Power for the bending of a robot's wrist passes along the forearm through this shaft, with up to 8.4 Nm at 900 rpm, while a second shaft, 10 mm thick, turns inside it. Counted from the rear end, a wheel's hub lies at 0 to 44 mm and a gear at 513 to 528 mm, both with 20 mm bores and 4 mm keyways; bearings of 20 mm bore lie at 44 to 56 and 501 to 513 mm; lip seals for a 25 mm shaft run at 61 to 68 and 490 to 497 mm; and a small seal, 14 mm outside and 3 mm wide, closes the gap to the inner shaft at the front end. Oil stands at both ends and the middle is dry; 1,500 a year.

The torque is small: on a 20 mm end with a 12 mm bore, 8.4 Nm gives about 6 MPa. Wind-up matters more, since it shows as play at the tool. The 469 mm between the gears' hubs, mostly 25 mm thick, twist by only 1.5 thousandths of a radian.

The shaft is sawn from 42CrMo4 tube, turned at both ends and ground where bearings, gears and seals run. The 12 mm bore leaves 1 mm all round the inner shaft, and opens to 14 mm at the front for its seal.

The step from 25 to 20 mm is the shoulder for both bearings. It begins as a cone from 22.5 mm, which leads the lip seals on without cutting them.

The keyseats are for 4 × 4 mm keys, small for a 20 mm shaft. They are 2.5 mm deep in a 4 mm wall, so 1.5 mm remains; the usual 6 mm key would cut almost through.

The model, in build123d:

```python
"""Outer shaft, along z with its front end up. The rear end lies at z = 108, so each level here is 108 more than its distance from that end."""

import math
from collections import namedtuple
from build123d import *

Bore = namedtuple("Bore", "name axis level spot steps cored reliefs", defaults=[0, ()])  # steps: (diameter, level of its floor)
Flat = namedtuple("Flat", "name axis level u v")
Pocket = namedtuple("Pocket", "name axis level floor u v r")
Groove = namedtuple("Groove", "name axis level line")  # line: the corner circles of its inner wall
Wall = namedtuple("Wall", "name axis level floor line")  # of a cored opening
ArcSlots = namedtuple("ArcSlots", "name axis level floor spot r angles sweep width")  # each reaches sweep degrees to both sides of its angle
Round = namedtuple("Round", "start outside inside", defaults=[()])  # steps: (diameter, where it ends)
Keyseat = namedtuple("Keyseat", "d at length")


def polar(r, angle, centre=(0, 0)):
    return centre[0] + r * math.cos(math.radians(angle)), centre[1] + r * math.sin(math.radians(angle))


def corners(points):
    """The corner circles (u, v, r) of a polygon (u, v, radius), anticlockwise; hollow corners have r < 0."""
    points = [(*p, 0)[:3] for p in points]
    if sum(a[0] * b[1] - a[1] * b[0] for a, b in zip(points, points[1:] + points[:1])) < 0:
        points.reverse()
    circles = []
    for before, (u, v, r), after in zip(points[-1:] + points, points, points[1:] + points[:1]):
        a, b = (Vector(p[0] - u, p[1] - v).normalized() for p in (before, after))
        bend = b.cross(a).Z
        centre = Vector(u, v) + (a + b) * (r / abs(bend) if r else 0)
        circles.append((centre.X, centre.Y, math.copysign(r, bend)))
    return circles


KEYS = {8: (2, 2, 1.2), 9: (3, 3, 1.8), 10: (3, 3, 1.8), 12: (4, 4, 2.5), 14: (5, 5, 3), 15: (5, 5, 3), 16: (5, 5, 3), 20: (4, 4, 2.5), 24: (8, 7, 4)}  # DIN 6885: width, height, depth in the shaft; 20 takes a small key, for the hollow shaft's wall
LEAD_IN = 0.5
EDGE = 0.4
STOCK = 3
K5 = 0.006
P9 = -0.02
DRILL_POINT = 140
GLAND_DEPTH = 1.5
GLAND_WIDTH = 2.65
CENTRE = (0, 0)
TUBE_END = 622
FLOATING_BEARING = TUBE_END - 13  # the outer shaft is located by its rear bearing; the front one slides in the tube, against a wave spring
WRIST_GEAR_AT = {5: 626, 6: 640}
OUTER_SHAFT = Round(108, ((20 + K5, 164), (22.5, 164, 25, 167.5), (25, 605.5), (25, 605.5, 22.5, FLOATING_BEARING), (20 + K5, 637)), ((12, 634), (14, 637)))
OUTER_KEYS = (Keyseat(20, 118.5, 10), Keyseat(20, WRIST_GEAR_AT[5] + 1.5, 10))


def point(axis, level, u=0, v=0):
    return Vector({"X": (level, u, v), "Y": (u, level, v), "Z": (u, v, level)}[axis[-1]])


def sign(axis):
    return -1 if axis[0] == "-" else 1


def seat(axis, level=0, spot=CENTRE, turn=0):
    """The place on a face whose z looks along the axis."""
    return Plane(point(axis, level, *spot), point(axis, 0, 1, 0), point(axis, sign(axis))).location * Rot(0, 0, turn)


def oblong(u, v, r=0):
    return corners([(u[0], v[0], r), (u[1], v[0], r), (u[1], v[1], r), (u[0], v[1], r)])


def wraps(circles, inset=0):
    """Where a taut band round the circles meets, passes and leaves each: (centre, radius, three points)."""
    circles = [(u, v, r - inset) for u, v, r in circles]
    if len(circles) == 1:
        return [((u, v), r, [polar(r, start + 90 * k, (u, v)) for k in range(3)]) for u, v, r in circles for start in (0, 180)]
    normals = [math.degrees(math.atan2(b[1] - a[1], b[0] - a[0]) - math.acos((a[2] - b[2]) / math.dist(a[:2], b[:2]))) for a, b in zip(circles, circles[1:] + circles[:1])]
    arcs = []
    for (u, v, r), start, end in zip(circles, normals[-1:] + normals, normals):
        sweep = (end - start) % 360 if r > 0 else -((start - end) % 360)
        arcs.append(((u, v), r, [polar(r, start + sweep * k / 2, (u, v)) for k in range(3)]))
    return arcs


def outline(circles, axis, level, inset=0):
    """The sketch inside that band."""
    if len(circles) == 1:
        return Face(Wire.make_circle(circles[0][2] - inset, Plane(seat(axis, level, circles[0][:2], 37))))
    arcs, edges = wraps(circles, inset), []
    for (_, r, spots), (_, _, following) in zip(arcs, arcs[1:] + arcs[:1]):
        if r:
            edges.append(Edge.make_three_point_arc(*(point(axis, level, *s) for s in spots)))
        edges.append(Edge.make_line(point(axis, level, *spots[2]), point(axis, level, *following[0])))
    return Face(Wire(edges))


def prism(circles, axis, start, end, inset=0):
    with BuildPart() as part:
        extrude(outline(circles, axis, start, inset), abs(end - start), dir=point(axis, end - start).normalized())
    return part.part


def spun(profile, axis="Z", spot=CENTRE, level=0):
    """A profile (radius, level, corner radius) revolved about the axis through the spot."""
    with BuildPart() as part:
        revolve(seat(axis, level, spot, 37) * outline(corners(profile), "Y", 0), Axis(point(axis, 0, *spot), point(axis, 1)))
    return part.part


def contour(start, steps, inside=False):
    """The (radius, level) line of turned steps, with a chamfer on each edge that stands out. A step of four numbers is a cone."""
    line, level = [], start
    for step in steps:
        line += [(step[0] / 2, level), (step[-2] / 2, step[-1])]
        level = step[-1]
    line = [p for p, q in zip(line, [None] + line) if p != q]
    metal = 1000 if inside else 0
    chamfered = []
    for a, b, c in zip([(metal, start)] + line, line, line[1:] + [(metal, level)]):
        into, out = Vector(b) - Vector(a), Vector(c) - Vector(b)
        if b[0] and into.normalized().cross(out.normalized()).Z * (-1 if inside else 1) > 0.99:
            chamfered += [tuple(Vector(b) - into.normalized() * EDGE)[:2], tuple(Vector(b) + out.normalized() * EDGE)[:2]]
        else:
            chamfered.append(b)
    return chamfered


def section(shape):
    """The half section of a turned piece, as a sketch."""
    inside = contour(shape.start, shape.inside or ((0, shape.outside[-1][-1]),), True)
    return outline(corners(contour(shape.start, shape.outside) + inside[::-1]), "Y", 0)


def pilot_drill(holes):
    """Diameter and full depth of the drill that goes first."""
    if holes.kind == "tap":
        return round(holes.d - holes.pitch + 0.01, 1), holes.depth + (0 if holes.through else 2.5 * holes.pitch)
    if holes.kind == "ream":
        return round(holes.d - 0.2, 1), holes.depth + 1
    return holes.d, holes.depth


def hole_profile(holes):
    d, depth = pilot_drill(holes)
    wide, up = holes.spot_face or (holes.d, 0.5)
    profile = [(0, up), (wide / 2, up)] + ([(wide / 2, 0), (holes.d / 2, 0)] if holes.spot_face else [])
    if holes.kind == "spot face":
        return profile[:3] + [(0, 0)]
    profile.append((holes.d / 2, -holes.depth))
    if holes.through:
        return profile + [(0, -holes.depth)]
    if d < holes.d:
        profile += [(d / 2, -holes.depth), (d / 2, -depth)]
    return profile + [(0, -depth - (d <= 25) * d / 2 / math.tan(math.radians((holes.point or DRILL_POINT) / 2)))]


def is_seat(step, d):
    """Small inner steps of a bore are only clearance, and stay as drilled."""
    return step == 0 or d > 27


def has_lead_in(bore, step, depth):
    d = bore.steps[step][0]
    return step == 0 or is_seat(step, d) and depth >= 7 and d not in bore.reliefs


def bore_profile(bore):
    """A stepped bore with a lead-in at its mouth and at each seat."""
    profile, top = [(0, STOCK), (bore.steps[0][0] / 2 + LEAD_IN, STOCK)], 0
    for step, (d, level) in enumerate(bore.steps):
        floor = -abs(level - bore.level)
        profile += [(d / 2 + LEAD_IN, top), (d / 2, top - LEAD_IN)] if has_lead_in(bore, step, top - floor) else [(d / 2, top)]
        profile.append((d / 2, top := floor))
    return list(dict.fromkeys(profile)) + [(0, top)]


def slot_arcs(slots, angle, inset=0):
    """The four arcs round one of the ArcSlots, anticlockwise and in the form of wraps()."""
    half, first, last = slots.width / 2 - inset, angle - slots.sweep, angle + slots.sweep
    sides = [(slots.spot, way * slots.r + half, [polar(slots.r + way * half, a, slots.spot) for a in (first, angle, last)[::way]]) for way in (1, -1)]
    ends = [(centre, half, [polar(half, start + 90 * k, centre) for k in range(3)]) for centre, start in ((polar(slots.r, last, slots.spot), last), (polar(slots.r, first, slots.spot), first + 180))]
    return [sides[0], ends[0], sides[1], ends[1]]


def arc_slot(slots, angle):
    rim = Wire([Edge.make_three_point_arc(*(point(slots.axis, slots.level, *s) for s in spots)) for *_, spots in slot_arcs(slots, angle)])
    with BuildPart() as slot:
        extrude(Face(rim), abs(slots.floor - slots.level), dir=point(slots.axis, -sign(slots.axis)))
    return slot.part


def cutters(feature):
    """What a machined feature takes away."""
    if isinstance(feature, Flat):
        return [prism(oblong(feature.u, feature.v), feature.axis, feature.level, feature.level + sign(feature.axis) * 4 * STOCK)]
    if isinstance(feature, Pocket):
        return [prism(oblong(feature.u, feature.v, feature.r), feature.axis, feature.level + sign(feature.axis), feature.floor)]
    if isinstance(feature, Wall):
        return [prism(feature.line, feature.axis, feature.level + sign(feature.axis), feature.floor)]
    if isinstance(feature, Groove):
        ends = feature.level + sign(feature.axis), feature.level - sign(feature.axis) * GLAND_DEPTH
        return [prism(feature.line, feature.axis, *ends, -GLAND_WIDTH) - prism(feature.line, feature.axis, *ends)]
    if isinstance(feature, ArcSlots):
        return [arc_slot(feature, angle) for angle in feature.angles]
    if isinstance(feature, Bore):
        return [spun(bore_profile(feature), feature.axis, feature.spot, feature.level)]
    return [spun(hole_profile(feature), feature.axis, spot, feature.level) for spot in feature.spots]


def machine(*features, turn=0):
    """Cuts faces, bores, pockets, grooves and holes in the piece that is being built, turned about its z."""
    for feature in features:
        add([Rot(0, 0, turn) * cutter for cutter in cutters(feature)], mode=Mode.SUBTRACT)


def key_body(key, fit=0):
    """A round-ended key, or its seat, where it lies in its shaft, on the +x side."""
    width, height, depth = KEYS[key.d]
    ends = [(0, key.at + s * (key.length - width) / 2, (width + fit) / 2) for s in (-1, 1)]
    return prism(ends, "X", key.d / 2 - depth, key.d / 2 - depth + height)


def turned(shape, *features, keys=()):
    with BuildPart() as part:
        revolve(section(shape), Axis.Z)
        machine(*features)
        for key in keys:
            add(key_body(key, P9), mode=Mode.SUBTRACT)
    return part.part


result = turned(OUTER_SHAFT, keys=OUTER_KEYS)
```
